Please design the sliding member that links a drive nut to the moving electrode of a vacuum capacitor. Measure from its lower end, which is brazed at 800 °C into a socket 15 across and 4 deep, with a flat 7.0 from the axis that sets the electrode's angle.

It slides 18.75 in a greased bronze guide, bored 15, and must keep the electrode true: 0.03 of play. The nut has an M10 × 1 shank, 12 long. Its head sits at 88.1 and can be set 1 mm either way. A 6 mm screw comes down through the nut to 57.6.

Air and a bellows pull it downward with up to 165 N. Before the nut is on, it must be possible to hold it up near its top position from outside the guide, whose upper end is then at 69.4. The space below the guide must breathe past it, 20 cm³ in 2.5 s. The yearly need is 2,000.

It has to stay straight through a braze and then slide with 0.03 of play. Stainless 304L stands the furnace and runs well on greased bronze. It is turned, annealed to relieve it, and ground last to 14.97.

The length is 87.1, which leaves 1 mm under the nut's head for setting. The M10 × 1 thread is 13.5 deep, so the 12 mm shank never bottoms. Below it the 9 mm bore clears the screw.

One flat, 0.5 deep, runs the full length. In the socket it sets the angle. In the guide it leaves a passage of about 1.9 mm², so the air moves at some 4 m/s.

A 3 mm cross hole lies 16 below the top, 1 mm under the end of the thread. A pin through it rests on the guide's end and holds the sleeve within 0.3 mm of its top position, with the thread free for the nut.

The model, in CadQuery:

```python
"""Sleeve. The flat gives the moving electrode's angle and lets the bellows breathe; a pin in the cross hole holds it up while the nut goes in."""

from math import cos, radians
import cadquery as cq

FOOT_H = 14
UPPER_H = 65.5
LOWER_H = 16.5
CAN_T = 1.21  # 18 gauge
RIM_R, FLOOR_R, RIM_ANGLE = 2, 1, 60
FLOOR_SINK = (RIM_R + FLOOR_R) * (1 - cos(radians(RIM_ANGLE)))
INSULATOR_H = 26
FOIL_T = 0.3
OVERLAP = 11
TIP_GAP = 2
STROKE = 18.75
GROOVE_DEPTH = 0.5
STRIP_H = GROOVE_DEPTH + OVERLAP + TIP_GAP
PLATE_T = 3
GUIDE_BORE = 15
SLEEVE_PLAY, SLEEVE_BORE, SLEEVE_FLAT, TOMMY_D, TOMMY_DOWN = 0.03, 9, 0.5, 3, 16
NUT_HEAD = 4
NUT_THREAD_D = 10
NUT_SHANK = 12
STOP_SET = 1  # the nut can be set that far each way in the sleeve, 94 pF a turn
PITCH = 1
CHAMFER = 0.3
SLEEVE_D, SLEEVE_TAPPED = GUIDE_BORE - SLEEVE_PLAY, NUT_SHANK + 1.5 * PITCH
CAP_H = 40
RECESS_H = 3.5
BEARING_H = 6
BUSH_L = 4
BUSH_T = 1
Z_LOWER_MOUTH = FOOT_H - FLOOR_SINK + LOWER_H
Z_INSULATOR = Z_LOWER_MOUTH + FOIL_T
Z_UPPER_MOUTH = Z_INSULATOR + INSULATOR_H + FOIL_T
Z_FLOOR = Z_UPPER_MOUTH + UPPER_H - FLOOR_SINK
Z_FIXED_PLATE = FOOT_H + CAN_T
Z_MOVING_SPIRAL = Z_FIXED_PLATE + PLATE_T + TIP_GAP + STROKE
Z_MOVING_PLATE = Z_MOVING_SPIRAL + STRIP_H - GROOVE_DEPTH
Z_BELLOWS = Z_MOVING_PLATE + PLATE_T
WEB_H = CAP_H - BEARING_H - BUSH_L + BUSH_T
CEILING_H = WEB_H - RECESS_H
Z_NUT = Z_FLOOR + CEILING_H - NUT_HEAD
SLEEVE_L = Z_NUT - STOP_SET - Z_BELLOWS


def flatted(d, flat):
    """A circle with a flat toward +X."""
    return cq.Sketch().circle(d / 2).push([(d / 2, 0)]).rect(2 * flat, d, mode="s").reset()


result = (
    cq.Workplane("XY")
    .circle(SLEEVE_D / 2)
    .extrude(SLEEVE_L)
    .edges("%CIRCLE")
    .chamfer(CHAMFER)
    .intersect(cq.Workplane("XY").placeSketch(flatted(SLEEVE_D, SLEEVE_FLAT)).extrude(SLEEVE_L))
    .faces(">Z")
    .workplane(origin=(0, 0, 0))
    .cboreHole(SLEEVE_BORE, NUT_THREAD_D, SLEEVE_TAPPED)
    .cut(
        cq.Workplane("YZ")
        .center(0, SLEEVE_L - TOMMY_DOWN)
        .circle(TOMMY_D / 2)
        .extrude(SLEEVE_D, both=True)
    )
)
```
